Design the cutting blade of a robotic mower. Three of them hang on a disc that turns at 2300 rpm and changes direction regularly to share the wear.

Each swings on a shoulder screw, 5.6 mm across, whose axis is 95.7 mm from the disc's centre. Between the disc's seat and the screw's 10 mm head there is 1.35 mm of height, and the blade must stay loose in it. The tips should sweep a circle 240 mm across. A plate that turns freely on its own bearing lies 6 mm below the blade, and its rim, 108 mm from the disc's centre, rises to within 4.3 mm.

The blade cuts wet grass, meets twigs and the odd stone, and should then swing away. Keep it light, as its own mass pulls on the pivot. The owner throws it away when blunt, so it must cost very little. 120,000 a year go into new mowers.

Cheap, light and sharp on both sides: that points to strip steel. The blade is blanked from 0.6 mm 420 stainless, hardened, and ground on both long edges, so it cuts in either direction.

It measures 35 × 18 mm, with the pivot hole 11 mm from the inner end. The outer corners lie 24 mm out and 9 mm to each side, which puts them on the 240 mm circle.

The hole is 6.5 mm on the 5.6 mm shoulder, and 0.75 mm of height stays free, so dirt won't easily stop it swinging. The inner corners are clipped, which shortens the tail that turns round the pivot.

The bevels are 20° on the upper face and leave a 0.1 mm land, so the edge runs at the lower face. At about 2.5 g the blade pulls with 15 N. The steel beside the hole, some 6 mm², sees about 2.4 MPa.

The model, in build123d:

```python
"""Blade."""

from functools import cache
from math import atan2, cos, radians, tan
from build123d import *

SIDES = (1, -1)
BLADE, BLADE_HOLE, BLADE_EYE = (35, 18, 0.6), 6.5, 11


def cut(*shapes):
    add(list(shapes), mode=Mode.SUBTRACT, clean=False)


def outline(points, inset=0.0, z=0.0):
    """A closed wire through corners (x, y, radius), moved inward by inset."""
    corners = [Vector(p[0], p[1], z) for p in points]
    ways = [(b - a).normalized() for a, b in zip(corners, corners[1:] + corners[:1])]
    hand = 1 if sum(a.cross(b).Z for a, b in zip(corners, corners[1:] + corners[:1])) > 0 else -1
    bends = []
    for k, (corner, point) in enumerate(zip(corners, points)):
        u, v = ways[k - 1], ways[k]
        turn = atan2(u.cross(v).Z, u.dot(v))
        corner += Vector(0, 0, hand).cross(u + v).normalized() * (inset / cos(turn / 2))
        if len(point) > 2 and point[2]:
            r = max(point[2] - inset * (hand if turn > 0 else -hand), 0.3)
            reach = r * tan(abs(turn) / 2)
            bends.append((corner - u * reach, corner + (v - u).normalized() * (r / cos(turn / 2) - r), corner + v * reach))
        else:
            bends.append((corner,))
    edges = []
    for bend, after in zip(bends, bends[1:] + bends[:1]):
        edges += [Edge.make_three_point_arc(*bend)] if len(bend) == 3 else []
        edges += [Edge.make_line(bend[-1], after[0])]
    return Wire(edges)


def lean(height, draft):
    return abs(height) * tan(radians(draft))


def prism(points, z0, z1, inset=0.0, draft=0.0, on=Plane.XY):
    """The outline at z0, raised to z1; it narrows toward z1 by the draft."""
    foot = outline(points, inset, z0)
    if draft:
        solid = Solid.make_loft([foot, outline(points, inset + lean(z1 - z0, draft), z1)], ruled=True)
    else:
        solid = Solid.extrude(Face(foot), (0, 0, z1 - z0))
    return solid if on == Plane.XY else solid.moved(on.location)


BEVEL, BEVEL_LAND = 20, 0.1


def blade_outline():
    long, wide, _ = BLADE
    return [(-BLADE_EYE, -5, 0.5), (-BLADE_EYE + 6, -wide / 2, 0.5), (long - BLADE_EYE, -wide / 2, 0.5), (long - BLADE_EYE, wide / 2, 0.5), (-BLADE_EYE + 6, wide / 2, 0.5), (-BLADE_EYE, 5, 0.5)]


@cache
def make_blade():
    """About its pivot; both long edges are ground, as the disc reverses."""
    _, wide, t = BLADE
    with BuildPart() as part:
        with BuildSketch() as blank:
            add(Face(outline(blade_outline())))
            Circle(BLADE_HOLE / 2, mode=Mode.SUBTRACT)
        extrude(blank.sketch, t)
        cut(*[prism([(s * wide / 2, BEVEL_LAND), (s * (wide / 2 - 3), BEVEL_LAND + 3 * tan(radians(BEVEL))), (s * (wide / 2 + 1), 2), (s * (wide / 2 + 1), BEVEL_LAND)], -20, 30, on=Plane.YZ) for s in SIDES])
    return part.part


result = make_blade()
```
